Six of these hold two steel plates of a robot's base exactly 125 mm apart, which makes 12,000 a year. An M6 screw comes through each plate on the part's axis and reaches 9.7 mm past the lower plate and 11.2 mm past the upper one. Springs pull one part with up to 250 N, and when the robot tips onto its front casters the plates load one part with up to 210 N sideways; a 25 mm circle is free around it, in dry indoor air.

The length is given, so the choices left are diameter and thread. Sideways load bends the part between its clamped ends: 210 N × 62.5 mm = 13 N m. A 12.7 mm bar with an M6 hole has a section of 191 mm³, so that is 69 MPa, far below the steel's yield. The diameter also gives the plates a broad face to clamp on.

Bright bar is used at its stock diameter, so only the ends are worked. Each is faced, chamfered 0.5 mm, drilled 18 mm deep and tapped 14 mm, which is more than either screw reaches. The ends are alike, so it cannot be fitted upside down.

At 12,000 a year, free-cutting steel earns its place by its short chips in drilling and tapping. Zinc plating keeps off rust.

The model, in build123d:

```python
"""Standoff."""

from build123d import *

EDGE_BREAK = 0.5
STANDOFF_D = 12.7
STANDOFF_L = 125


def holes(points, d, plane=Plane.XY, reach=20):
    """Cutters for round holes, which extend by `reach` to each side of `plane`."""
    return [Solid.make_cylinder(d / 2, 2 * reach, Plane(plane.from_local_coords((*p[:2], -reach)), z_dir=plane.z_dir)) for p in points]


STANDOFF_THREAD, STANDOFF_DRILL = 14, 18

with BuildPart() as post:
    Cylinder(STANDOFF_D / 2, STANDOFF_L, align=(Align.CENTER, Align.CENTER, Align.MIN))
    chamfer(edges().filter_by(GeomType.CIRCLE), EDGE_BREAK)
    for end in (Plane.XY, Plane.XY.offset(STANDOFF_L)):
        add(holes([(0, 0)], 6, end, STANDOFF_THREAD) + holes([(0, 0)], 5, end, STANDOFF_DRILL), mode=Mode.SUBTRACT)

result = post.part
```
